The front flange closes a small servo motor, holds its locating bearing and fixes it to the machine; distances run rearward from its front face, angles anticlockwise from horizontal as seen from the rear. The machine offers a 58 mm square seat, a bore for a 40 j6 pilot 2.5 mm high, and four M5 screws on a 63 mm circle at 45°; behind the flange come a tube with a 50 H7 bore from 7 to 13 mm, a slotted 2 mm spring pin standing 4 mm out of it at radius 27.9 mm and 20°, four M4 tie bolts on a 57 mm circle at 59° whose heads (7 mm across, 4 mm high) must lie below the face, a 12 × 28 × 8 mm bearing with its own seals from 9 to 17 mm, and windings from 20 mm. It carries 309 N radially, 60 N of thrust and 6.4 N m, must keep water jets out at the tube joint and splashes out at the shaft, and 12,000 are needed a year.

Bearing seat, pilot and tube spigot must share one axis, while the rest only has to be light and stiff. So I die-cast it in A380 and turn those faces.

- **Bearing:** a 28 N7 seat with a shoulder behind, bored 21 mm to clear the inner ring, and a 29.4 mm circlip groove in front. The hub ends at 19.5 mm, short of the windings.
- **Tube joint:** a 49.99 mm spigot, 5.5 mm long, centres the flange. Its 47.6 mm groove takes a 47 × 1.5 O-ring, squeezed 20% in the 50 mm bore.
- **Bolts:** 4.2 mm counterbores sink the 4 mm heads and leave 2.8 mm of metal under them.
- **Pin:** its hole must be loose, so that the pin sets the angle and the spigot sets the centre. Outside the tube the slotted pin springs open towards its free size, up to 2.4 mm, so a 2.1 mm hole would be up to 0.3 mm too tight. At 2.5 mm the hole keeps at least 0.1 mm of play and leaves 1.3 mm of metal to the flange's edge.
- **Casting:** pockets between hub and spigot leave six 2.2 mm ribs and avoid a thick lump that would draw porosity.

The model, in build123d:

```python
"""Front flange."""

import math
from build123d import *

STOCK = 0.5  # machining stock on the castings
TOOL_R = 0.2  # root of turned shoulders
CAST_R = 0.8  # inside corners of the castings
CORE_DRAFT = 3.5  # on short cores
LEAD_IN = 0.5
BREAK = 0.3
HOLE_CHAMFER = 0.2
FLANGE = 58
FLANGE_T = 7
FLANGE_R = 2.5
FLANGE_DRAFT = 1.8
PILOT_D, PILOT_H = 40, 2.5
RECESS_D, RECESS_AT = 35, 0.5
MOUNT_CIRCLE, MOUNT_HOLE = 63, 5.5
TIE_CIRCLE, TIE_ANGLE = 57, 59
TIE_HOLE = 4.3
TIE_SINK_D, TIE_SINK = 7.5, 4.2
FRONT_HUB_D, FRONT_HUB_END = 33, 19.5
FRONT_POCKET_AT = 4
SHOULDER_BORE = 21  # clears the bearing's inner ring
RIBS, RIB_T = 6, 2.2
BORE = 50  # H7
SPIGOT_D, SPIGOT_L, SPIGOT_INSIDE = 49.99, 5.5, 44  # a push fit in the tube
SPIGOT_LEAD = 0.8
GROOVE_D, GROOVE_W, GROOVE_FROM = 47.6, 2, 1.5
DOWEL_R, DOWEL_ANGLE, DOWEL_SLIP, DOWEL_DEPTH = 27.9, 20, 2.5, 4.5  # the pin's place, and its hole in the flange, which clears the pin sprung open to 2.4
FRONT_BEARING, FRONT_BEARING_AT = (12, 28, 8, 15.8, 23.4), 9
FRONT_SEAT_D = FRONT_BEARING[1] - 0.02
CIRCLIP_GROOVE_D, CIRCLIP_GROOVE_W = 29.4, 1.3
UNDER = (Align.CENTER, Align.CENTER, Align.MAX)
FLIP = Rot(180, 0, 0)


def lean(depth, angle):
    return depth * math.tan(math.radians(angle))


def polar(radius, angle):
    return radius * math.cos(math.radians(angle)), radius * math.sin(math.radians(angle))


def profile(points):
    """A half section for a revolve about Z, through (r, z) or (r, z, corner radius)."""
    with BuildSketch() as section:
        Polygon(*[p[:2] for p in points], align=None)
        for r, z, radius in [p for p in points if len(p) == 3]:
            fillet(section.vertices().sort_by_distance((r, z, 0))[0], radius)
    return Plane.XZ * section.sketch


def spigot_contour(face, way, d=SPIGOT_D):
    """The turned spigot, from its tip to the joint face; way is the side that it stands on."""
    r, tip = d / 2, face + way * SPIGOT_L
    return [(r - lean(SPIGOT_LEAD + STOCK, 30), tip + way * STOCK), (r, tip - way * SPIGOT_LEAD), (r, face, TOOL_R), (FLANGE * 0.72, face)]


def spigot_cut(face, way, d=SPIGOT_D):
    contour = spigot_contour(face, way, d)
    return profile([*contour, (contour[-1][0], contour[0][1])])


def groove_edges(face, way):
    return face + way * GROOVE_FROM, face + way * (GROOVE_FROM + GROOVE_W)


def groove_cut(face, way):
    near, far = groove_edges(face, way)
    return profile([(GROOVE_D / 2, near), (BORE / 2, near), (BORE / 2, far), (GROOVE_D / 2, far)])


def spigot_casting(face, way):
    """The cast flank that the spigot is turned from, from its tip to the joint face's stock."""
    outer = SPIGOT_D / 2 + STOCK
    return [(outer - lean(SPIGOT_L, 2), face + way * SPIGOT_L), (outer, face + way * STOCK, CAST_R)]


def bore_cut(contour):
    return profile([(0, contour[0][1]), *contour, (0, contour[-1][1])])


def dowel_hole(d, point):
    """A blind hole for a spring pin, down from z = 0, made by a drill with that point angle."""
    with BuildPart() as hole:
        revolve(bore_cut([(d / 2, 0), (d / 2, -DOWEL_DEPTH), (0.01, -DOWEL_DEPTH - lean(d / 2, 90 - point / 2))]), Axis.Z)
    return hole.part


def pockets(hub_d, depth):
    """Cored pockets between a bearing hub and its spigot, from z = 0 up; they leave the radial ribs."""
    with BuildPart() as cores:
        with BuildSketch() as mouths:
            Circle(SPIGOT_INSIDE / 2)
            Circle(hub_d / 2, mode=Mode.SUBTRACT)
            with PolarLocations(SPIGOT_INSIDE / 2, RIBS):
                Rectangle(SPIGOT_INSIDE / 2, RIB_T, mode=Mode.SUBTRACT)
            fillet(mouths.vertices(), 1.6)
        extrude(amount=depth, taper=CORE_DRAFT)
        fillet(cores.edges().group_by(Axis.Z)[-1], CAST_R)
    return cores.part


DOWEL_AT = polar(DOWEL_R, DOWEL_ANGLE)
FRONT_SEAT_END = FRONT_BEARING_AT + FRONT_BEARING[2]
PILOT_CONTOUR = [(RECESS_D / 2 - 1, -PILOT_H), (PILOT_D / 2 - LEAD_IN, -PILOT_H), (PILOT_D / 2, LEAD_IN - PILOT_H), (PILOT_D / 2, 0, TOOL_R), (FLANGE * 0.72, 0)]
FRONT_SEAT_CONTOUR = [(FRONT_SEAT_D / 2 + BREAK + STOCK, RECESS_AT - STOCK), (FRONT_SEAT_D / 2, RECESS_AT + BREAK), (FRONT_SEAT_D / 2, FRONT_SEAT_END, TOOL_R),
                      (SHOULDER_BORE / 2, FRONT_SEAT_END), (SHOULDER_BORE / 2, FRONT_HUB_END + STOCK)]


def flange_casting():
    pilot, seat, hub, floor = PILOT_D / 2 + STOCK, FRONT_BEARING[1] / 2 - BREAK, FRONT_HUB_D / 2, FRONT_SEAT_END - STOCK
    rim, mouth, tip = SPIGOT_D / 2 + 2, SHOULDER_BORE / 2 - STOCK, FLANGE_T + SPIGOT_L
    with BuildPart() as casting:
        with BuildSketch(Plane.XY.offset(-STOCK)):
            side = FLANGE + 2 * lean(STOCK, FLANGE_DRAFT)
            RectangleRounded(side, side, FLANGE_R)
        extrude(amount=FLANGE_T + 2 * STOCK, taper=FLANGE_DRAFT)
        Cylinder(rim, 3 * FLANGE_T, mode=Mode.SUBTRACT)
        revolve(profile([
            (rim, -STOCK), (pilot, -STOCK, CAST_R), (pilot - lean(PILOT_H, CORE_DRAFT), -PILOT_H - STOCK), (RECESS_D / 2 + lean(STOCK, 6), -PILOT_H - STOCK),
            (RECESS_D / 2 - lean(PILOT_H + RECESS_AT, 6), RECESS_AT, CAST_R), (seat, RECESS_AT), (seat - lean(floor, 2.4), floor, CAST_R), (mouth, floor),
            (mouth - lean(3, 6), FRONT_HUB_END), (hub, FRONT_HUB_END, CAST_R), (hub + lean(FRONT_HUB_END - tip, 2), tip, LEAD_IN),
            *spigot_casting(FLANGE_T, 1), (rim, FLANGE_T + STOCK)]), Axis.Z)
        with Locations(Pos(0, 0, tip) * FLIP):
            add(pockets(FRONT_HUB_D + 1.8, tip - FRONT_POCKET_AT), mode=Mode.SUBTRACT)
    return casting.part


with BuildPart() as flange:
    add(flange_casting())
    revolve(spigot_cut(FLANGE_T, 1), Axis.Z, mode=Mode.SUBTRACT)
    revolve(groove_cut(FLANGE_T, 1), Axis.Z, mode=Mode.SUBTRACT)
    revolve(profile([*PILOT_CONTOUR, (PILOT_CONTOUR[-1][0], -2 * PILOT_H), (PILOT_CONTOUR[0][0], -2 * PILOT_H)]), Axis.Z, mode=Mode.SUBTRACT)
    revolve(bore_cut(FRONT_SEAT_CONTOUR), Axis.Z, mode=Mode.SUBTRACT)
    with Locations((0, 0, FRONT_BEARING_AT)):
        Cylinder(CIRCLIP_GROOVE_D / 2, CIRCLIP_GROOVE_W, align=UNDER, mode=Mode.SUBTRACT)
    with PolarLocations(MOUNT_CIRCLE / 2, 4, start_angle=45), Locations(FLIP):
        CounterSinkHole(MOUNT_HOLE / 2, MOUNT_HOLE / 2 + BREAK, counter_sink_angle=90)
    with PolarLocations(TIE_CIRCLE / 2, 4, start_angle=TIE_ANGLE), Locations(FLIP):
        CounterBoreHole(TIE_HOLE / 2, TIE_SINK_D / 2, TIE_SINK)
        Cone(TIE_SINK_D / 2, TIE_SINK_D / 2 + HOLE_CHAMFER, HOLE_CHAMFER, align=UNDER, mode=Mode.SUBTRACT)
    with Locations((*DOWEL_AT, FLANGE_T)):
        add(dowel_hole(DOWEL_SLIP, 118), mode=Mode.SUBTRACT)

result = flange.part
```
